The rear of a gripper's air cylinder needs a closure that service staff can remove without special tools. Take the housing's mounting face as z = 0, positive into the housing. A customer's plate lies on that face and must not touch the cover.

The housing has a seat at z = 4, in a pocket 48 mm across with three arms 11.4 mm wide. These lead to M4 threads at radius 28.5, at 90°, 210° and 330°. Beyond the seat is a 46.5 mm bore. Its mouth is a lead-in for the seal, which narrows from 47.6 mm at the seat to 46.5 mm at z = 5.5. An air hole's edge starts at z = 9.

The piston must stop at z = 9, on a ring 20 mm across. Its screw head, 8.5 mm across, reaches 2 mm further.

Pressure is up to 8 bar, on dry air, at 5 to 80 °C. The seal is a 43.5 × 1.5 O-ring. Plan for 1,200 a year.

Air pushes on the full 46.5 mm bore: 1,698 mm² × 0.8 MPa = 1,359 N, or 453 N on each of three M4 screws. That is light, so 6061-T6 serves. The spigot and seal groove are turned, the ears milled, and the piece anodised.

The cover is 8.8 mm thick and lies 0.2 mm below the mounting face, so the customer's plate clamps only the housing. Its ears are 3.8 mm thick and 11 mm wide, countersunk so that the screw heads stay below the face as well.

The spigot is 46.4 mm in diameter. Its groove is 44.1 mm, which squeezes the O-ring by 20%, and it ends 1 mm short of the inner face, clear of the air hole. A recess 12 mm across and 2.5 mm deep takes the piston's screw head.

Three blind M4 threads at radius 15 take the cover's own screws as pullers. Being blind, they cannot leak.

The model, in CadQuery:

```python
"""End cover. Here z = 0 is its outer face, which lies 0.2 inside the housing's mounting face; z runs into the housing."""

import math
import cadquery as cq

M4 = (4, 0.7, 3.3)
DRILL_POINT = 140
LEAD_IN = 0.3
JAW_ANGLES = (90, 210, 330)
END_BORE_D = 46.5
END_SEAT_Z, END_SUNK, END_TOP = 4, 0.2, 9
END_FLANGE_D = 47.6
EAR_W = 11
EAR_FILLET = 4.5
END_SCREW_R = 28.5
END_HOLE_D = 4.5
END_SINK_D = 9.2
SPIGOT_D = END_BORE_D - 0.1
END_GROOVE_D, END_GROOVE_W, END_LAND = 44.1, 2, 1  # 20% squeeze
PULL_R, PULL_THREAD, PULL_DRILL_DEPTH = 15, 5, 6.5  # blind M4: the cover is drawn out by its own three screws
HEAD_ROOM_D, HEAD_ROOM_DEPTH = 12, 2.5
EAR_T, END_H = END_SEAT_Z - END_SUNK, END_TOP - END_SUNK
END_GROOVE_Z = END_H - END_LAND - END_GROOVE_W


def polar(radius, angle):
    """The point at that radius and angle."""
    return (radius * math.cos(math.radians(angle)), radius * math.sin(math.radians(angle)))


def is_root(edge):
    """Whether an upright edge is one where an ear meets the round flange."""
    c = edge.Center()
    return abs(math.hypot(c.x, c.y) - END_FLANGE_D / 2) < 0.01 and abs(c.y) > 0.01


def point_length(d):
    return d / 2 / math.tan(math.radians(DRILL_POINT / 2))


def tapped(thread, depth, drill_depth):
    """A tapped hole up from z = 0: the thread to depth, its pointed drilling beyond."""
    d, drill_d = thread[0], thread[2]
    return (
        cq.Workplane("XZ")
        .polyline([
            (0, 0),
            (d / 2, 0),
            (d / 2, depth),
            (drill_d / 2, depth),
            (drill_d / 2, drill_depth),
            (0, drill_depth + point_length(drill_d)),
        ])
        .close()
        .revolve(360, (0, 0), (0, 1))
    )


# flange with its three ears
cover = cq.Workplane("XY").circle(END_FLANGE_D / 2).extrude(EAR_T)
ear = cq.Workplane("XY").center(END_SCREW_R / 2, 0).slot2D(END_SCREW_R + EAR_W, EAR_W).extrude(EAR_T)
for a in JAW_ANGLES:
    cover = cover.union(ear.rotate((0, 0, 0), (0, 0, 1), a))
cover = cover.edges("|Z").filter(is_root).fillet(EAR_FILLET)

# spigot with its seal groove, and room for the piston screw's head
spigot = (
    cq.Workplane("XY", origin=(0, 0, EAR_T))
    .circle(SPIGOT_D / 2)
    .extrude(END_H - EAR_T)
    .faces(">Z")
    .edges()
    .chamfer(LEAD_IN)
)
groove = (
    cq.Workplane("XY", origin=(0, 0, END_GROOVE_Z))
    .circle(SPIGOT_D)
    .circle(END_GROOVE_D / 2)
    .extrude(END_GROOVE_W)
)
cover = (
    cover.union(spigot.cut(groove))
    .faces(">Z")
    .workplane(origin=(0, 0, 0))
    .hole(HEAD_ROOM_D, HEAD_ROOM_DEPTH)
)

# seen from the outer face, y and so the angles are reversed
cover = (
    cover.faces("<Z")
    .workplane(origin=(0, 0, 0))
    .pushPoints([polar(END_SCREW_R, -a) for a in JAW_ANGLES])
    .cskHole(END_HOLE_D, END_SINK_D, 90)
)
for a in JAW_ANGLES:
    cover = cover.cut(tapped(M4, PULL_THREAD, PULL_DRILL_DEPTH).translate((*polar(PULL_R, a), 0)))

result = cover
```
